- Carries a mobile robot's electronics, about 4 kg. It is wired on the bench and lowered in through a 568 x 510 mm hatch. 50 a year.
- Datum: robot centre; x forward, y sideways.
- It rests on six M5 standoffs, 10 mm over a roof: (-104, ±36), (-32, ±232), (108, ±232).
- Sockets in that roof, up to 32 mm wide, must stay free: (-101, ±218), (-92, ±180), (-60, ±180).
- Units with M4 threads in their bases: amplifiers at (-65, ±100), screws 96 apart in y; contactors at (-85, 0) and (-35, 0), 40 apart in y; regulator at (-6, -69), 56 apart in y; computer at (40, -193), 75 square.
- Switchgear rail on top: M4 at (60, -130) and (60, 140).
- Circuit board at (40, 198): M3, 100 (x) by 80.
- Amplifiers and regulator shed their heat into it.

The plate is both carrier and heat sink, so it is 3 mm 5052-H32, left bare for good contact under the amplifiers. Each face has about 0.1 m². It is flat, and the laser cuts outline and holes in one go.

It measures 237 x 490 mm, which passes the hatch with 10 mm to spare at each end. Two corners are cut back by 70 x 83 mm, so that the roof sockets and their leads stay free with the plate in place.

The units are screwed from below through 4.5 mm holes into their own threads. That is done on the bench, before the plate goes in. The switchgear rail is screwed from above and gets clinch nuts, and the board gets pressed-in standoffs, since neither has threads of its own. Corners are rounded by 6 mm to spare cables and hands.

The model, in build123d:

```python
"""Electronics plate. Wired on the bench, and the amplifiers' heat sink"""

from build123d import *

CLEAR = {3: 3.4, 4: 4.5, 5: 5.5, 6: 6.6, 8: 9, 10: 11}  # clearance holes, ISO 273 medium
CLINCH_HOLE = {3: 4.2, 4: 5.4, 5: 6.4, 6: 8.7, 8: 10.5}
STANDOFF_HOLE = {3: 4.2, 5: 7.1}
MEDIUM = 3
PLATE_X0 = -112
PLATE_X1 = 125
PLATE_Y = 245
PLATE_NOTCH = (-42, 162)  # it leaves the drives' sockets free
PLATE_SCREWS = [(x, side * y) for x, y in ((-104, 36), (-32, 232), (108, 232)) for side in (-1, 1)]
AMPLIFIER_X = -65
AMPLIFIER_Y = 100
AMPLIFIER_HOLES = [(0, -48), (0, 48)]
CONTACTOR_XS = (-85, -35)
CONTACTOR_HOLES = [(0, -20), (0, 20)]
SHUNT_AT = (-6, -69)
SHUNT_HOLES = [(0, -28), (0, 28)]
COMPUTER_AT = (40, -193)
COMPUTER_HOLES = [(x, y) for x in (-37.5, 37.5) for y in (-37.5, 37.5)]
DIN_X = 60
DIN_Y = 5
DIN_SCREW_Y = 135
BOARD_AT = (40, 198)
BOARD_HOLES = [(x, y) for x in (-40, 40) for y in (-50, 50)]
SIDES = (-1, 1)
UNIT_SCREWS = [
    *[(AMPLIFIER_X + x, side * AMPLIFIER_Y + y) for side in SIDES for x, y in AMPLIFIER_HOLES],
    *[(middle + x, y) for middle in CONTACTOR_XS for x, y in CONTACTOR_HOLES],
    *[(COMPUTER_AT[0] + x, COMPUTER_AT[1] + y) for x, y in COMPUTER_HOLES],
    *[(SHUNT_AT[0] + x, SHUNT_AT[1] + y) for x, y in SHUNT_HOLES],
]
DIN_SCREWS = [(DIN_X, DIN_Y + side * DIN_SCREW_Y) for side in SIDES]
BOARD_SCREWS = [(BOARD_AT[0] - y, BOARD_AT[1] + x) for x, y in BOARD_HOLES]  # the board lies turned by a quarter

with BuildPart() as plate:
    with BuildSketch() as outline:
        for start, half in ((PLATE_X0, PLATE_NOTCH[1]), (PLATE_NOTCH[0], PLATE_Y)):
            with Locations((start, 0)):
                Rectangle(PLATE_X1 - start, 2 * half, align=(Align.MIN, Align.CENTER))
        fillet(outline.vertices(), 6)
        for d, spots in ((CLEAR[5], PLATE_SCREWS), (CLEAR[4], UNIT_SCREWS), (CLINCH_HOLE[4], DIN_SCREWS),
            (STANDOFF_HOLE[3], BOARD_SCREWS)):
            with Locations(*spots):
                Circle(d / 2, mode=Mode.SUBTRACT)
    extrude(amount=MEDIUM)

result = plate.part
```
